- Function: a fixed stop for a lifting carriage, holding a bought rubber buffer at the end of its stroke.
- The buffer is 40 mm across and 20 mm high, with an M8 stud 23 mm long. It points along the post.
- The stop sits on the outer face of an upright post, 60 mm wide, with 8.2 mm slots 15 mm either side of its middle.
- What hits the buffer is the edge of a carriage plate, 12 mm thick, which lies 30 to 42 mm out from the post face, and the side of a 60 mm beam that lies flush with that edge, from 42 mm out.
- Load: 2 kN a stop along the post, from the drive's peak force plus the loaded carriage's weight, shared by two stops.
- The stop's position is set on site.
- Eight a year.

The force acts about 39 mm out from the post, in the middle of where plate and beam meet the buffer, and tries to tip the block: 2 kN x 39 mm = 78 N m. A solid block handles that without a weld or a bend.

I saw it from 60 x 40 mm 6061 flat bar, 54 mm long. The 60 mm covers both slots. The 54 mm stands out from the post and backs the whole buffer, whose centre is at 32 mm and whose edge is at 52 mm.

Four 6.6 mm holes run through the 54 mm, in two rows 20 mm apart. Tipping about the block's edge, the far pair takes about 1.2 kN a screw. The M8 thread is 26 mm deep, so the 23 mm stud doesn't bottom. It passes between the screw holes with more than 7 mm of metal each side.

With nuts in the slots, the stop slides to its place before it is tightened. After that only friction holds it along the post, so the four M6 screws must be tightened to 8 N m. Each then clamps with about 6.7 kN, and at a friction of 0.15 the four hold 4 kN, twice the load.

The part in CadQuery (millimetres):

```python
"""Buffer block."""

import cadquery as cq

CELL = 30
SLOT = CELL / 2  # from a profile's edge to its first slot
POST = 2 * CELL
PITCH = {4: 0.7, 5: 0.8, 6: 1, 8: 1.25, 10: 1.5, 12: 1.75, 14: 2}
CLEAR = {4: 4.5, 5: 5.5, 6: 6.6, 8: 9, 10: 11, 14: 15}
BUFFER_BLOCK_W = 40
BUFFER_BLOCK_H = 54
BUFFER_AXIS = 32
BUFFER_THREAD = 26
BUFFER_SCREWS = [(u, v) for u in (-SLOT, SLOT) for v in (-10, 10)]


def drilled_depth(d, thread):
    return thread + 3 * PITCH[d]


def tapped_hole(body, d, thread):
    """Cuts a blind tapped hole at the workplane's origin."""
    return body.cboreHole(d - PITCH[d], d, thread, drilled_depth(d, thread))


block = (
    cq.Workplane("XY")
    .box(POST, BUFFER_BLOCK_W, BUFFER_BLOCK_H, centered=(True, True, False))
    .faces(">Z")
    .workplane(origin=(0, 0, BUFFER_BLOCK_H))
    .pushPoints(BUFFER_SCREWS)
    .hole(CLEAR[6])
    .faces(">Y")
    .workplane(origin=(0, BUFFER_BLOCK_W / 2, BUFFER_AXIS))
)

result = tapped_hole(block, 8, BUFFER_THREAD)
```
